The arms of a spraying drone are tubes that open into the bay with its electronics. A hose leaves each arm through a hole further out, so damp air and drips can get in there. This part shuts the tube's inner end.

Seen along the tube, from its axis, with y upward:
- tube bore: 37 mm;
- 6 mm water hose at (0, -1);
- two 4.5 mm power leads at (8, 6) and (-8, 6);
- 3 mm signal lead at (0, 11).

The lines are threaded through before their plugs go on. They must not chafe, and the part must stay put by itself under vibration, yet come out by hand. There is no pressure on it. Yearly need: 1,600.

Nothing here carries load; the part only has to fill the space between four lines and a bore. Closed-cell foam does that without soaking up water, and it can't wear the leads.

The disc is 38 mm across, 1 mm over the bore, so its own squeeze holds it. It is 4 mm thick. Each hole has its line's own diameter: 6, 4.5 and 3 mm. At least 5 mm of foam remains between neighbouring holes, and 6.5 mm between the signal lead and the edge, so the webs don't tear when the lines are pulled through.

Since the lines are threaded from their ends, the disc needs no slit that could leak. It is laser-cut from sheet: the small holes come in the same pass as the outline, and there is no tool to pay for.

The part in OpenSCAD (millimetres):

```openscad
// Arm bung. Closed-cell foam that shuts the tube off from the electronics; x lies across the arm and y upward.

$fn = 96;

TUBE_D = 40;
ARM_WALL = 1.5;

// the power leads are 12 AWG
HOSE_D = 6;
POWER_D = 4.5;
SIGNAL_D = 3;

// where they pass the foam that seals the tube's root
HOSE_Z = -1;
POWER_AT = [8, 6];
SIGNAL_Z = 11;

BUNG_T = 4;
BUNG_SQUEEZE = 1;

module bung() {
    linear_extrude(BUNG_T)
        difference() {
            circle((TUBE_D + BUNG_SQUEEZE) / 2 - ARM_WALL);
            translate([0, HOSE_Z]) circle(d = HOSE_D);
            translate([0, SIGNAL_Z]) circle(d = SIGNAL_D);
            for (x = [-1, 1])
                translate([x * POWER_AT[0], POWER_AT[1]]) circle(d = POWER_D);
        }
}

bung();
```
